Three upright shafts carry the orbiting platform of a microplate shaker. This part holds their bearings on the cabinet's floor.

Datum: the floor, midway between the two front shafts; x to the right, y to the rear.

- Shafts at (±52, 0) and (0, 90). Each runs in two stacked 6001 bearings, 12 x 28 x 8 mm, the upper one flush with a face 20 mm above the floor. Shaft ends reach 18.8 mm below that face.
- The floor has 5.5 mm holes at (±58, 101) and (±18, -13).
- A speed sensor stands on the same face, with M3 screws at (43, 36) and (61, 36).
- A counterweight turns with each shaft, 29 mm in radius, its underside 4 mm above the face.
- Room: x -73 to 84, between motor bracket and power supply.

The posts on top of the shafts drive a common plate, so the shaft spacings must match it closely. A careless 100 N pull forwards on the platform puts 33 N sideways on each shaft, 33 mm above the face, and lifts the rear one with up to 130 N. Speed is 1,250 rpm, life 10,000 hours. Quantity: 600 a year.

All three shafts sit in one piece, because the spacing of their bearings decides whether the drive runs freely. The seats are bored in one set-up from sawn S235 flat bar. The block stands still, so its 2.9 kg add nothing to the shaking, and steel keeps its fit on steel bearings as they warm.

It measures 144 x 140 x 20 mm. The height is two bearings, 16 mm, plus a 4 mm shoulder. A 24 mm hole through the shoulder leaves it under the outer ring only and gives the shaft's end room to turn.

The seats are 27.99 mm for a light press fit, with a 0.4 mm chamfer to start the ring. A press of 0.01 mm should not be trusted with 130 N of lift, so two M3 holes beside each seat take screws with washers that overlap the ring. These holes leave 6.5 mm of metal to the front and rear edges. The screws need button heads: on their 0.8 mm washers they stand 2.45 mm high, and the counterweights pass over them.

Four M5 holes go right through for the screws from below. Two more M3 holes carry the sensor.

CAD program (build123d, mm):

```python
"""Drive block. Here z = 0 is its top face, 20 mm above the floor, and the brief's datum lies at y = 125."""

from build123d import *

UNDER = (Align.CENTER, Align.CENTER, Align.MAX)
SIDES = (-1, 1)
T2 = 1.5
FOOT_H = 12
DECK = FOOT_H + T2
SHAFTS = [(0, 215), (-52, 125), (52, 125)]
BLOCK, BLOCK_Y = (144, 140, 20), 170
BLOCK_TOP, BLOCK_BOLTS = DECK + BLOCK[2], [(-58, 226), (58, 226), (-18, 112), (18, 112)]
MAIN_BEARING = (12, 28, 8, 17.1)
TIGHT, LEAD_IN = 0.01, 0.4  # the outer rings in their seats
JOURNAL = 2 * MAIN_BEARING[2]
WEIGHT_R = 29
MAIN_KEEPERS = [(x, y + s * (MAIN_BEARING[1] / 2 + 3)) for x, y in SHAFTS for s in SIDES]  # screws whose washers hold the outer rings in
SENSOR_AT = (SHAFTS[2][0], SHAFTS[2][1] + WEIGHT_R + 7, BLOCK_TOP)
SENSOR_HOLES = [(SENSOR_AT[0] + s * 9, SENSOR_AT[1]) for s in SIDES]

with BuildPart() as block:
    with Locations((0, BLOCK_Y)):
        Box(*BLOCK, align=UNDER)
    with Locations(SHAFTS):
        CounterBoreHole(12, (MAIN_BEARING[1] - TIGHT) / 2, JOURNAL)
    chamfer(block.edges().filter_by(GeomType.CIRCLE).group_by(Axis.Z)[-1], LEAD_IN)
    with Locations(BLOCK_BOLTS):
        Hole(5 / 2)
    with Locations(SENSOR_HOLES + MAIN_KEEPERS):
        Hole(3 / 2, 8)

result = block.part
```
